When an operator changes a glue syringe, the new needle must come back to the same place and height. Design the small guide that the plastic needle hub drops into; 600 a year.

It sits in a 12 mm bore through a nose 9 mm thick and 24 mm wide. Behind the bore the nose runs up into the holder's spine: its top face is flat only to 7.8 mm from the bore's axis, where a fillet of 5.5 mm radius begins. An M4 thumb screw presses on its side, 4.5 mm below the nose's top face, so it can be taken out and cleaned.

The hub ends in a cone of 30 degrees a side, from 6.6 mm diameter down to 4 mm. The 6.6 mm end should rest 1.4 mm below the nose's top face. The needle itself is 0.9 mm thick and passes on through.

Forces are those of a hand pressing a syringe home. Glue will get on it, and the hub must not be scratched.

A cylindrical hole would need play, and play is what moves the bead. A cone centres the hub without any, so the seat has the hub's own 30 degrees. It opens to 10 mm at the top, which also catches a needle put in carelessly. If a hub is 0.1 mm too thick it stays centred but sits 0.09 mm higher, so height is less steady than position and follows the spread of the hubs.

The piece is round throughout: turned from acetal, which is softer than a metal seat for the hub and lets most glues peel off. The body is 11.92 mm in diameter, 0.08 mm under its bore, and slides out by hand. A flange of 15 x 1.5 mm sets its height on the nose, where it rests on a ring 1.5 mm wide and ends 0.3 mm short of the fillet. A flange of 18 mm couldn't lie flat: its edge would reach 9 mm from the axis, 1.2 mm over the fillet, which is 0.14 mm high there.

Below the cone the bore is 5.2 mm, clear of the hub's 4 mm end. The wall there is 3.4 mm, and that is where the thumb screw presses. The lower edge has a 0.5 mm chamfer to start it in the bore.

CAD program (CadQuery, mm):

```python
"""Needle bush. Its cone leads the needle's hub in, centres it without play and gives each new syringe the same height."""

import math
import cadquery as cq

EDGE_BREAK = 0.5
NOSE_T = 9
BUSH_D, BUSH_BORE, BUSH_FLANGE_D, BUSH_FLANGE_T, BUSH_PLAY = 12, 5.2, 15, 1.5, 0.08  # the flange ends short of the fillet behind the bore
BUSH_MOUTH, BUSH_CONE = 10, 30  # the seat of the needle's hub, in degrees a side


def cone_depth(d):
    """How far under its mouth the bush's cone has narrowed to d."""
    return (BUSH_MOUTH - d) / 2 / math.tan(math.radians(BUSH_CONE))


flange = cq.Workplane("XY").circle(BUSH_FLANGE_D / 2).extrude(BUSH_FLANGE_T)
bore = (
    cq.Workplane("XZ")
    .polyline([
        (0, -NOSE_T),
        (BUSH_BORE / 2, -NOSE_T),
        (BUSH_BORE / 2, BUSH_FLANGE_T - cone_depth(BUSH_BORE)),
        (BUSH_MOUTH / 2, BUSH_FLANGE_T),
        (0, BUSH_FLANGE_T),
    ])
    .close()
    .revolve(360, (0, 0, 0), (0, 1, 0))
)

bush = (
    cq.Workplane("XY")
    .circle((BUSH_D - BUSH_PLAY) / 2)
    .extrude(-NOSE_T)
    .faces("<Z")
    .edges()
    .chamfer(EDGE_BREAK)
    .union(flange)
    .cut(bore)
)

result = bush
```
